At the joint between a robot's forearm and its wrist, a drive shaft hands its motion to a second shaft beside it, at the same speed. Please design the gear on the first shaft. The shaft's end is 8.02 mm thick and 13.9 mm long, up to a 10 mm shoulder. Next to the shoulder runs a thrust washer, 18 mm outside. The mating gear has 34 spur teeth of module 1.25, each thinned by 0.06 mm; its face lies from 2.9 to 13.9 mm ahead of the shoulder. The centres are 42.5 mm apart, but they cross a bolted joint and may close by 0.16 mm. Another gear of 45 mm turns on the same axis and ends 1.1 mm behind the shoulder. The torque reaches 7.6 N m, both ways. Quantity: 1,500 a year.

Equal speeds and 42.5 mm centres call for 34 teeth of module 1.25, 45 mm over the tips.

The teeth are 11 mm wide, like the mating face. Behind them a hub of 18 mm, 2.9 mm long, meets the thrust washer over nearly its full width and keeps the teeth 4 mm away from the gear behind.

The bore is 8 mm, so the shaft's end sits 0.02 mm tight. Under the toothed part alone that gives about 250 MPa of pressure, and with friction of 0.12 it holds some 30 N m, four times the need. A key would only weaken so thin a shaft.

Since the joint may bring the centres closer, each tooth is thinned by 0.06 mm, like those of the mating gear. Closing by 0.16 mm takes up 2 x 0.16 x tan 20° = 0.116 mm of the 0.12 mm of play that the two give together.

The teeth carry 7.6/0.02125 = 358 N, or 26 MPa on width times module. 16MnCr5 is turned, hobbed and case-hardened against wear, and the bore is ground last, to its press fit.

CAD program (build123d, mm):

```python
"""Inner shaft gear. z = 0 is its toothed front face, at the shaft's tip; z runs back to the shaft's shoulder, at 13.9."""

import math
from collections import namedtuple
from build123d import *

def circle(pcd, count, first=0.0, about=(0, 0)):
    """Places evenly spaced on a pitch circle."""
    turns = [math.radians(first + 360 * k / count) for k in range(count)]
    return [(about[0] + pcd / 2 * math.cos(t), about[1] + pcd / 2 * math.sin(t)) for t in turns]


def polar(radius, angle, about=(0, 0)):
    return circle(2 * radius, 1, angle, about)[0]


CENTRE = [(0, 0)]
Round = namedtuple("Round", "outside inside", defaults=[()])
BACKLASH = 0.03
WRIST_BACKLASH = 0.06
Teeth = namedtuple("Teeth", "module count start end thinned", defaults=[BACKLASH])
PITCH = {3: 0.5, 4: 0.7, 5: 0.8, 6: 1.0, 8: 1.25, 10: 1.5, 12: 1.75, 16: 2.0, 20: 1.5}
LEAD_IN = 0.5
DRILL_POINT, DOT_POINT = 140, 118
MARK_DOT = 2.5


def tip(teeth):
    return teeth.module * (teeth.count + 2)


Motor = namedtuple("Motor", "square length flange pilot pcd screw shaft reach rotor")
LARGE = Motor(120, 270, 14, 110, 145, 8, 24, 50, 66)
MEDIUM = Motor(100, 205, 12, 95, 115, 8, 19, 40, 52)
KEYS = {LARGE: (8, 7, 36), MEDIUM: (6, 6, 25)}  # DIN 6885: width, height, length
WRIST_TEETH = Teeth(1.25, 34, 0, 11, WRIST_BACKLASH)
TURN_GEAR = Round([(tip(WRIST_TEETH), 11), (18, 13.9)], [(8, 13.9)])


def across(axis, level):
    """The sketch plane across an axis; its coordinates are the other two axes, in order."""
    return {"X": Plane.YZ.offset(level), "Y": Plane.XZ.offset(-level), "Z": Plane.XY.offset(level)}[axis]


def way(side):
    return Vector(*[(side[-1] == a) * (-1 if side[0] == "-" else 1) for a in "XYZ"])


def seat(side, level, place=(0, 0), turn=0):
    """Where a piece lies whose own z points to that side."""
    origin = across(side[-1], level).from_local_coords(place)
    return Plane(origin, x_dir=way("Y" if side[-1] == "X" else "X"), z_dir=way(side)).location * Rot(0, 0, turn)


def pull(sketch, axis, start, end, mode):
    return extrude(sketch.sketch, abs(end - start), dir=way(axis) * math.copysign(1, end - start), mode=mode)


def slab(axis, size, start, end, places=CENTRE, mode=Mode.ADD):
    """size: width, height and, if the corners are round, their radius."""
    with BuildSketch(across(axis, start)) as plan:
        with Locations(*places):
            RectangleRounded(*size) if len(size) > 2 else Rectangle(*size)
    return pull(plan, axis, start, end, mode)


def spun(axis, points, place=(0, 0), mode=Mode.ADD, soft=False):
    """A body of revolution through (diameter, level). soft: its blunt corners flow into each other."""
    frame = Plane(seat(axis, 0, place))
    corners = [Vector(d / 2, level) for d, level in points]
    with BuildSketch(Plane(frame.origin, x_dir=frame.x_dir, z_dir=-frame.y_dir)) as section:
        Polygon(*corners, align=None)
        for before, corner, after in zip(corners, corners[1:], corners[2:]) if soft else ():
            bend = (corner - before).get_angle(after - corner)
            if 3 < bend < 60:
                reach = min(0.45 * (corner - before).length, 0.45 * (after - corner).length, 12)
                fillet(section.vertices().sort_by_distance(corner)[0], reach / math.tan(math.radians(bend / 2)))
    return revolve(section.sketch, Axis(frame.origin, frame.z_dir), mode=mode)


def stepped(steps, hollow=False, start=0, lead=LEAD_IN):
    """The (diameter, z) corners of a turned outside or bore, each edge with its lead-in."""
    points, sign = [], -1 if hollow else 1
    sizes = [None, *(d for d, _ in steps), None]
    for (d, end), before, after in zip(steps, sizes, sizes[2:]):
        first, last = (d > 0 and (other is None or sign * (d - other) > 2.5 * lead) for other in (before, after))
        eased = d - sign * 2 * lead
        points += [(eased, start), (d, start + lead)] if first else [(d, start)]
        points += [(d, end - lead), (eased, end)] if last else [(d, end)]
        start = end
    return list(dict.fromkeys(points))


def turned(shape):
    inside = shape.inside or [(0, shape.outside[-1][1])]
    bore = stepped(inside, hollow=True)
    spun("Z", stepped(shape.outside) + bore[::-1])


def drilled_depth(cut):
    """How deep the drill goes ahead of a tap or reamer."""
    return abs(cut.end - cut.start) + {"tap": 2.5 * PITCH.get(cut.size, 0), "ream": 1}.get(cut.kind, 0)


def drill_size(cut):
    return round(cut.size - {"tap": PITCH.get(cut.size, 0), "ream": 0.2}.get(cut.kind, 0), 1)


def hole_section(cut):
    """(diameter, z) of a round cut, with z = 0 at its mouth."""
    d, depth = cut.size, abs(cut.end - cut.start)
    if cut.kind in ("bore", "groove"):
        return [(0, 0), (d, 0), (d, -depth), (0, -depth)]
    if cut.kind == "seat":
        return [(0, 0), (d + 2 * LEAD_IN, 0), (d, -LEAD_IN), (d, -depth), (0, -depth)]
    core, deep = drill_size(cut), drilled_depth(cut)
    point = core / 2 / math.tan(math.radians((DOT_POINT if d == MARK_DOT or cut.kind == "relief" else DRILL_POINT) / 2))
    return list(dict.fromkeys([(0, 0), (d, 0), (d, -depth), (core, -depth), (core, -deep), (0, -deep - point)]))


def machine(cuts):
    holes = []
    for cut in cuts:
        if cut.kind == "face":
            slab(cut.side[1], (2000, 2000), cut.end, 2 * cut.start - cut.end, mode=Mode.SUBTRACT)
        elif cut.kind == "rim":
            with BuildSketch(across(cut.side[1], cut.start)) as plan:
                with Locations(*cut.places):
                    Rectangle(2000, 2000)
                    RectangleRounded(*cut.size, mode=Mode.SUBTRACT)
            pull(plan, cut.side[1], cut.start, cut.end, Mode.SUBTRACT)
        elif cut.kind == "pocket":
            slab(cut.side[1], cut.size, cut.start, cut.end, cut.places, Mode.SUBTRACT)
        else:
            hole = spun("Z", hole_section(cut), mode=Mode.PRIVATE)
            holes += [cut.frame * seat(cut.side, cut.start, place) * hole for place in cut.places]
    if holes:
        add(holes, mode=Mode.SUBTRACT)


def half_tooth(module, count, radius, thinned):
    """Half the angle that a 20 degree involute tooth takes up at that radius."""
    involute = lambda angle: math.tan(angle) - angle
    pressure = math.radians(20)
    base = module * count / 2 * math.cos(pressure)
    return (math.pi / 2 - thinned / module) / count + involute(pressure) - involute(math.acos(min(base / radius, 1)))


def toothed_rim(teeth):
    """Spur teeth; one of them points along x."""
    module, count = teeth.module, teeth.count
    pitch = module * count / 2
    root, top = pitch - 1.25 * module, pitch + module
    foot = max(pitch * math.cos(math.radians(20)), root)
    flanks = [[polar(r, 360 * k / count + side * math.degrees(half_tooth(module, count, r, teeth.thinned))) for r in (root, foot, (foot + top) / 2, top)]
              for k in range(count + 1) for side in (-1, 1)]
    edges = []
    for up, down, following in zip(flanks[::2], flanks[1::2], flanks[2::2]):
        floor = list(dict.fromkeys([down[1], down[0], following[0], following[1]]))
        edges += [Edge.make_three_point_arc(*up[1:]), Edge.make_line(up[3], down[3]), Edge.make_three_point_arc(*down[:0:-1]), *map(Edge.make_line, floor, floor[1:])]
    extrude(Pos(0, 0, teeth.start) * Face(Wire(edges), [Wire.make_circle(root - 0.7)]), teeth.end - teeth.start, dir=(0, 0, 1))


def keyway_top(motor):
    return motor.shaft / 2 + KEYS[motor][1] / 2


shape = TURN_GEAR
teeth = WRIST_TEETH
cuts = ()
keyed_to = None

with BuildPart() as piece:
    turned(shape._replace(outside=[(d - 4.5 * teeth.module - 0.2 if teeth and d == tip(teeth) else d, z) for d, z in shape.outside]))
    machine(cuts)
    if keyed_to:
        top = keyway_top(keyed_to)
        start = next((z for d, z in shape.inside if d == 0), 0)
        slab("Z", (top, KEYS[keyed_to][0]), start, shape.outside[-1][1], [(top / 2, 0)], Mode.SUBTRACT)
    if teeth:
        toothed_rim(teeth)

result = piece.part
```
